Three of these plates, turned by 120°, form the hollow spine of a lamp tower. Each carries one window with two UV tubes, and their leads run inside, out of the light. The datum is the tower's axis, at the top of the foot flange.

- Foot: four M4 threads in the flange, 32 mm apart in a row 75 mm from the axis. A bar clamps the foot; its inner edge lies 67.5 mm out.
- Top: a plate at 1,019 mm, with 3.3 mm rivet holes at ±26 mm, 75 mm out.
- Window frame: flat back 65.5 mm from the axis. About height 517 it needs four 7.1 mm holes on 56 x 869.6 mm, four 6.5 mm lead holes on 56 x 903.6, and eight 3.3 mm rivet holes at x = ±15 and ±41, 370 mm up and down.
- Load: up to 1.9 kN of pull in one plate as the tower rocks.
- 450 a year.

A closed tube is stiffest, and it hides the leads from the UV. I get it from three identical plates of 1.5 mm aluminium 5052-H32, laser-cut and bent.

The flat front lies against the window frame. Each side has a flange bent back by 60°, and one flange sits 1.5 mm nearer the axis than the other. Each plate's flange therefore laps its neighbour's by 24 mm, and no left and right versions are needed. Four rivet holes down each lap close the seam.

The foot is 120 mm wide, nearly the whole front. The pull acts 2.75 mm from the clamp's edge, so the bend sees 1,900 × 2.75 = 5.2 N m. On 120 × 1.5²/6 = 45 mm³ that is 116 MPa, against a yield of 193. The tab at the top carries less and is 76 mm wide. The side flanges stop 4 mm short of both ends, clear of the bends.

The model, in OpenSCAD:

```openscad
// Spine plate. Three lap into a tube: each one's right flange lies on the next one's left flange.
// Heights count from the floor: the top of the foot flange lies at z = 472.

$fn = 96;

SIDES = [1, -1];
CLEAR = 4.5;  // clearance hole M4, ISO 273
TOWER_Z = 464;
FRAME_T = 2.5;
RECESS_R = 68;
REFLECTOR_RIVETS = [26, 740];  // on both sides of each tube
TUBE_L = 894.6;
TUBE_PITCH = 56;
TUBE_Z = 989;
HOLDER_T = 10;
HOLDER_PLAY = 0.5;
HOLDER_SCREW = 13;
HOLDER_SPIGOT = 6;
HOLDER_POST = 7.1;  // a clinched standoff M4 through the frame carries each holder
SPINE_T = 1.5;
SPINE_SIDE = 90;
SPINE_LAP = 12;
SPINE_TOP = 1491;
SPINE_RIVETS = [560, 845, 1130, 1415];
SPINE_TAB_W = 76;
SPINE_TAB_R = 84;
SPINE_HOLES = 52;
SPINE_HOLE_R = 75;
SPINE_FOOT_W = 120;
SPINE_FOOT_PITCH = 32;
SPINE_FOOT_SCREWS = 4;
FOOT_T = 8;
RIVET_HOLE = 3.3;
SPINE_R = RECESS_R - FRAME_T;
SPINE_Z = TOWER_Z + FOOT_T;

function polar(radius, degrees) = radius * [cos(degrees), sin(degrees)];

// The corners of a rectangle about the origin.
function grid(x, y) = [for (s = SIDES, t = SIDES) [s * x / 2, t * y / 2]];

function heading(a, b) = atan2(b.y - a.y, b.x - a.x);
function normal(degrees) = [-sin(degrees), cos(degrees)];

// A line at a distance to the left of these points, its corners rounded about the bends of the middle line.
function strip_side(points, radius, distance) =
    let (last = len(points) - 1)
    [
        points[0] + distance * normal(heading(points[0], points[1])),
        for (i = [1 : last - 1])
            let (
                start = heading(points[i - 1], points[i]),
                turn = heading(points[i], points[i + 1]) - start,
                n1 = normal(start),
                n2 = normal(start + turn),
                centre = points[i] + sign(turn) * radius * (n1 + n2) / (1 + n1 * n2),
                steps = ceil(abs(turn) * $fn / 360)
            )
            for (k = [0 : steps])
                centre + (distance - sign(turn) * radius) * normal(start + turn * k / steps),
        points[last] + distance * normal(heading(points[last - 1], points[last]))
    ];

// The section of a strip along these points of its middle line, bent at an inside radius of one thickness.
module bent_section(points, thickness) {
    left = strip_side(points, 1.5 * thickness, thickness / 2);
    right = strip_side(points, 1.5 * thickness, -thickness / 2);
    polygon(concat(left, [for (i = [len(right) - 1 : -1 : 0]) right[i]]));
}

HOLDER_Z = TUBE_L / 2 + HOLDER_PLAY;
HOLDER_SCREWS = grid(TUBE_PITCH, 2 * (HOLDER_Z - HOLDER_SCREW));
HOLDER_LEADS = grid(TUBE_PITCH, 2 * HOLDER_Z + HOLDER_T - 2);
LAMP_RIVETS = [
    for (s = SIDES, p = grid(REFLECTOR_RIVETS[0], REFLECTOR_RIVETS[1])) [s * TUBE_PITCH / 2 + p.x, p.y]
];

module holes(places, size) {
    for (p = places) translate(p) circle(d = size);
}

module lamp_holes(screw, rivet = RIVET_HOLE, spigot = HOLDER_SPIGOT + 0.5) {
    holes(HOLDER_SCREWS, screw);
    holes(HOLDER_LEADS, spigot);
    holes(LAMP_RIVETS, rivet);
}

// On the lap at one side of the front spine plate, facing out.
module spine_side(side, z) {
    rotate([0, 0, side * 60 - 90]) translate([SPINE_SIDE, 0, z]) rotate([0, 90, 0]) children();
}

face = SPINE_R - SPINE_T / 2;

// The tip and the corner of the flange at one side.
function flange(side, distance) =
    let (
        corner = (distance - face / 2) / sin(60),
        tip = polar(distance, -30) + polar(SPINE_LAP, 60)
    )
    [[side * tip.x, tip.y], [side * corner, -face]];

left = flange(-1, SPINE_SIDE - 1.5 * SPINE_T);
right = flange(1, SPINE_SIDE - SPINE_T / 2);
line = [left[0], left[1], right[1], right[0]];
low = SPINE_Z + SPINE_T / 2;
high = SPINE_TOP - SPINE_T / 2;
clear = 2 * SPINE_T + 1;

module tab(z, width) {
    rotate([90, 0, 90])
        linear_extrude(width, center = true)
            bent_section([[-SPINE_TAB_R, z], [-face, z], [-face, TUBE_Z]], SPINE_T);
}

difference() {
    union() {
        translate([0, 0, SPINE_Z + clear])
            linear_extrude(SPINE_TOP - SPINE_Z - 2 * clear)
                bent_section(line, SPINE_T);
        tab(low, SPINE_FOOT_W);
        tab(high, SPINE_TAB_W);
    }

    translate([0, -SPINE_R, TUBE_Z])
        rotate([90, 0, 0])
            linear_extrude(4 * SPINE_T, center = true)
                lamp_holes(HOLDER_POST);

    for (s = SIDES, z = SPINE_RIVETS)
        spine_side(s, z) cylinder(d = RIVET_HOLE, h = 6 * SPINE_T, center = true);

    for (i = [0 : SPINE_FOOT_SCREWS - 1])
        translate([(i - (SPINE_FOOT_SCREWS - 1) / 2) * SPINE_FOOT_PITCH, -SPINE_HOLE_R, low])
            cylinder(d = CLEAR, h = 2 * SPINE_T, center = true);

    for (s = SIDES)
        translate([s * SPINE_HOLES / 2, -SPINE_HOLE_R, high])
            cylinder(d = RIVET_HOLE, h = 2 * SPINE_T, center = true);
}
```
